Behind the window of a camera submarine, everything round the lens should look like one dark cone, and no stray light should reach the camera. A hood on the lens covers the inner part, out to radius 10.8 at x = 11.6 (x aft from the window, on the axis). We need the piece that carries the cone outward from there and hides six screw heads.

It sits on a clear polycarbonate nose, whose radius grows from 12.43 at x 11.6 to 12.48 at x 14.6, where a shoulder begins. The screw heads are 3.8 across, lie at radius 17.8 and start at x 17.74. The bow dome's inside is a ball of radius 19.8 about x = 16.5. Its two screw bosses pass through at top and bottom, within 3.9 either side of the middle and from 14.0 outward.

The space is flooded with fresh water and has to vent. There is no load but handling. 100,000 a year.

The nose offers a plain, slightly tapered seat with a stop, so the shroud is simply pressed on. Its bore is 0.1 mm smaller in radius than the nose (`NOSE_GRIP`). That stretches it by 0.1 / 12.4 = 0.8%, which polypropylene bears for good. A lighter grip of 0.04 mm would not hold every shroud: it squeezes by 0.08 mm on the diameter, while the shroud can be off by about 0.1 mm and the nose by 0.05 mm, so the loosest would slip forward off the seat. The grip of 0.1 mm leaves 0.2 - 0.15 = 0.05 mm of squeeze on the loosest, and stretches the tightest by 0.35 / 24.8 = 1.4%, which polypropylene still bears. It is also lighter than water, so it adds no weight to the bow.

Black injection moulding in a plain two-plate tool gives the shape. The outside widens in four rings, each with a 0.5 mm step facing forward, which break up reflections. The wall is about 1 mm.

The rear rim has a radius of 19.25, which covers all but the outer 0.45 mm of the screw heads and leaves 0.55 mm to the dome. It ends at x 17.6, just ahead of the heads. Two notches, 8.2 mm wide at the rear, pass the dome's bosses, and let air out and water in.

The model, in CadQuery:

```python
"""Bow shroud. It carries the hood's cone on, outside the nose, and covers the hull's screws. Its notches pass the dome's bosses, and let air out and water in."""

import math

import cadquery as cq

SHUT_OFF = 3
BOW_SCREW_R = 17.5
DOME_BOSS_D = 7.2
BOW_SHROUD_X = (11.6, 17.6)
BOW_SHROUD_R = 19.25
RINGS = 4
RING_LAND = 0.5
NOSE_FRONT = 2.5
NOSE_FLANGE = 19.4
NOSE_R, NOSE_SHOULDER, NOSE_GRIP = (12.3, 12.55), 14.6, 0.1  # the nose's lift trims the craft level; the shroud is pressed on it up to a shoulder, and the loosest keeps 0.05 of squeeze


def ringed(x0, r0, x1, r1):
    """The outline of a cone that widens aft in rings, each with a flat land."""
    steps = [(x0 + (x1 - x0) * k / RINGS, r0 + (r1 - r0) * k / RINGS) for k in range(RINGS)]
    return [(x, r + land) for x, r in steps for land in (0, RING_LAND)] + [(x1, r1)]


def shroud_notch():
    """The upper notch, which widens forward by the draft."""
    half = DOME_BOSS_D / 2 + 0.5
    low, high = BOW_SCREW_R - half + 0.45, 30
    start, end = BOW_SHROUD_X[1] + 0.5, BOW_SHROUD_X[0] - 0.5
    grow = (start - end) * math.tan(math.radians(SHUT_OFF))
    aft = cq.Sketch().rect(2 * half, high - low).vertices().fillet(1.5)
    fore = cq.Sketch().rect(2 * (half + grow), high - low + 2 * grow).vertices().fillet(1.5 + grow)
    return (
        cq.Workplane("YZ", origin=(start, 0, (low + high) / 2))
        .placeSketch(aft, fore.moved(cq.Location(cq.Vector(0, 0, end - start))))
        .loft(ruled=True)
    )


def nose_r(x):
    return NOSE_R[0] + (NOSE_R[1] - NOSE_R[0]) * (x - NOSE_FRONT) / (NOSE_FLANGE - NOSE_FRONT)


front, rear = BOW_SHROUD_X
bore, mouth = nose_r(front) - NOSE_GRIP, nose_r(NOSE_SHOULDER) - NOSE_GRIP
corner = (front + 1.7, bore + 1.15)
points = [
    (front, bore),
    *ringed(front, bore + 0.7, rear - 0.8, BOW_SHROUD_R - 0.02),
    (rear, BOW_SHROUD_R),
    (rear, BOW_SHROUD_R - 0.5),
    corner,
    (NOSE_SHOULDER, mouth + 1),
    (NOSE_SHOULDER, mouth),
]
profile = (
    cq.Sketch()
    .polygon(points + points[:1])
    .vertices(cq.selectors.NearestToPointSelector((*corner, 0)))
    .fillet(0.25)
)

notch = shroud_notch()
shroud = (
    cq.Workplane("XY")
    .placeSketch(profile)
    .revolve(360, (0, 0, 0), (1, 0, 0))
    .cut(notch)
    .cut(notch.mirror("XY"))
)

result = shroud
```
